Power electronics for an induction cooker sit in a sheet-metal box inside a steamy, greasy cabinet. Design the cover that closes it.

- The box is 300 mm wide, 250 mm high and 76 mm deep. Back, floor and roof exist; the front and both sides are open.
- Measured from the centre of the back, four M4 nuts sit in the front lips at ±130 mm across and ±116 mm up, 76 mm forward.
- An air duct's flanges lie in the plane of the back and reach beyond the box's sides. The cover must not touch them.
- No cooling air passes through the box, so heat from the boards leaves through its walls.
- Parts inside carry mains voltage: opening must need a tool.
- 400 are needed a year.

Three open faces in a row can be closed by one U-shaped sheet, so there are two bends and no welds. I use 1.5 mm aluminium 5052-H32, laser cut and folded. It carries heat far better than stainless, which matters in a box without air flow.

The front is 250 mm high, like the box. Inside, the sides stand 303.2 mm apart, 1.6 mm clear of the box on each side. The inside bend radius is 1.5 mm, so with less room the box's square corners would ride on the bends and hold the front off its lips.

The sides stop 1 mm short of the plane of the back. They clear the duct's flanges and still overlap the edge of the 1.5 mm back sheet. Four 4.5 mm holes take the M4 screws. There are no slots, since they would let in steam and grease; only the 1.6 mm gaps along the box's side edges stay open.

The model, in build123d:

```python
"""Inverter lid. The origin is the centre of the box's back; x points across, y up and z forward."""

from build123d import *

STOUT = 1.5
INVERTER_BOX = (300, 250, 76)
INVERTER_LID_SCREWS = (260, 232)
Z = Vector(0, 0, 1)


def across_y(y):
    """The plane in which (x, z) is sketched."""
    return Plane.XZ.offset(-y)


def corners(pitch, at=(0, 0)):
    return [(at[0] + i * pitch[0] / 2, at[1] + j * pitch[1] / 2) for j in (-1, 1) for i in (-1, 1)]


def outline(points, radii=0):
    """A closed outline, with a radius for all corners or for each."""
    radii = radii if isinstance(radii, (list, tuple)) else [radii] * len(points)
    with BuildSketch() as sketch:
        with BuildLine():
            Polyline(*points, close=True)
        make_face()
        for point, r in zip(points, radii):
            if r:
                fillet(sketch.vertices().sort_by_distance((*point, 0))[0], r)
    return sketch.sketch


def folded(points, t, radii=None):
    """The section of bent sheet: one face follows the points, the metal lies to their left, and the radii are inside radii."""
    line = [Vector(*p) for p in points]
    ways = [(b - a).normalized() for a, b in zip(line, line[1:])]
    lefts = [Z.cross(w) for w in ways]
    mitres = [lefts[0], *((a + b) / (1 + a.dot(b)) for a, b in zip(lefts, lefts[1:])), lefts[-1]]
    other = [tuple(p + m * t)[:2] for p, m in zip(line, mitres)]
    turns = [a.cross(b).Z > 0 for a, b in zip(ways, ways[1:])]
    radii = radii or [t] * len(turns)
    near = [0, *(r + t * left for r, left in zip(radii, turns)), 0]
    far = [0, *(r + t * (not left) for r, left in zip(radii, turns)), 0]
    return outline([*points, *other[::-1]], near + far[::-1])


size = INVERTER_BOX
t = STOUT
lid_screws = INVERTER_LID_SCREWS
gap = STOUT + 0.1

w, h, d = size
half = w / 2 + t + gap
with BuildPart() as part:
    extrude(across_y(0) * folded([(half, 1), (half, d + t), (-half, d + t), (-half, 1)], t), amount=h / 2, both=True)
    with Locations(*[(x, y, d) for x, y in corners(lid_screws)]):
        Hole(2.25)

result = part.part
```
